Fuses and a converter stand behind a removable cover in the side of a robot's shell. The cover needs something behind the skin to be screwed to. Dimensions are from the opening's centre.

- Skin: 1.5 mm steel, opening 501 x 123 mm. Two skin sections meet in an upright seam at the centre.
- Cover: 500 x 122 x 1.5 mm, to lie flush with the skin. It has M3 screws at x ±244 and ±81.3, y ±55.
- Behind the skin there is free room to 267 mm on each side, 72 mm upwards and 77 mm downwards.

Hands and tools must reach through. The cover comes off for every blown fuse, so the threads are used often. It will be painted together with the shell. 150 a year.

A flat ring behind the opening does both jobs: the cover lies on its inner part, and its outer part is spot-welded to the skin. Because the ring sits on the skin's inner face, a 1.5 mm cover comes out flush with no further fitting.

I cut it from 3 mm DC01, which gives an M3 thread six turns. The 1.5 mm skin alone would give three, too few for screws that are undone often.

The ring's opening is 465 x 87 mm. That leaves a 12 mm land under the cover's edge with the screws in its middle, and still lets a hand through. Outside, the ring measures 520 x 142 mm and overlaps the skin by 15 mm all round. The welds need that: a spot in 1.5 mm sheet is about 6 mm across and needs some 7.5 mm from its centre to each edge. Round a skin opening of 501 x 123 mm the same ring would overlap by only 9.5 mm, which gives a spot 4.75 mm to each edge, and it has only 1 mm to grow upwards. So I ask for both neighbours to become 11 mm smaller both ways: of the skin's designer an opening of 490 x 112 mm, and of the cover's designer a cover of 489 x 111 mm, with the screws at x ±238.5 and ±79.5, y ±49.5. The ring is drawn to suit them, and must not be made before both have agreed: the corner screws of the 500 x 122 mm cover would miss its threads by 5.5 mm both ways. As one closed piece it also ties the two skin sections together across the seam, where the opening has cut most of it away.

The model, in CadQuery:

```python
"""Service frame."""

import cadquery as cq


def corners_of(length, width, x=0, y=0):
    return [(x + i * length / 2, y + j * width / 2) for i in (-1, 1) for j in (-1, 1)]


PANEL_FRAME_T = 3
SERVICE_SIZE = (489, 111)  # the cover; the skin's opening is 1 larger
SERVICE_LAND = 12
SERVICE_SCREWS = [point for part in (1, 3) for point in corners_of((SERVICE_SIZE[0] - SERVICE_LAND) / part, SERVICE_SIZE[1] - SERVICE_LAND)]

opening = (
    cq.Workplane("XY")
    .rect(*[size - 2 * SERVICE_LAND for size in SERVICE_SIZE])
    .extrude(PANEL_FRAME_T)
    .edges("|Z")
    .fillet(5)
)

frame = (
    cq.Workplane("XY")
    .rect(*[size + 31 for size in SERVICE_SIZE])  # overlaps the skin by 15 all round, for the spot welds
    .extrude(PANEL_FRAME_T)
    .edges("|Z")
    .fillet(5)
    .cut(opening)
    .faces(">Z")
    .workplane(origin=(0, 0, PANEL_FRAME_T))
    .pushPoints(SERVICE_SCREWS)
    .hole(3)
)

result = frame
```
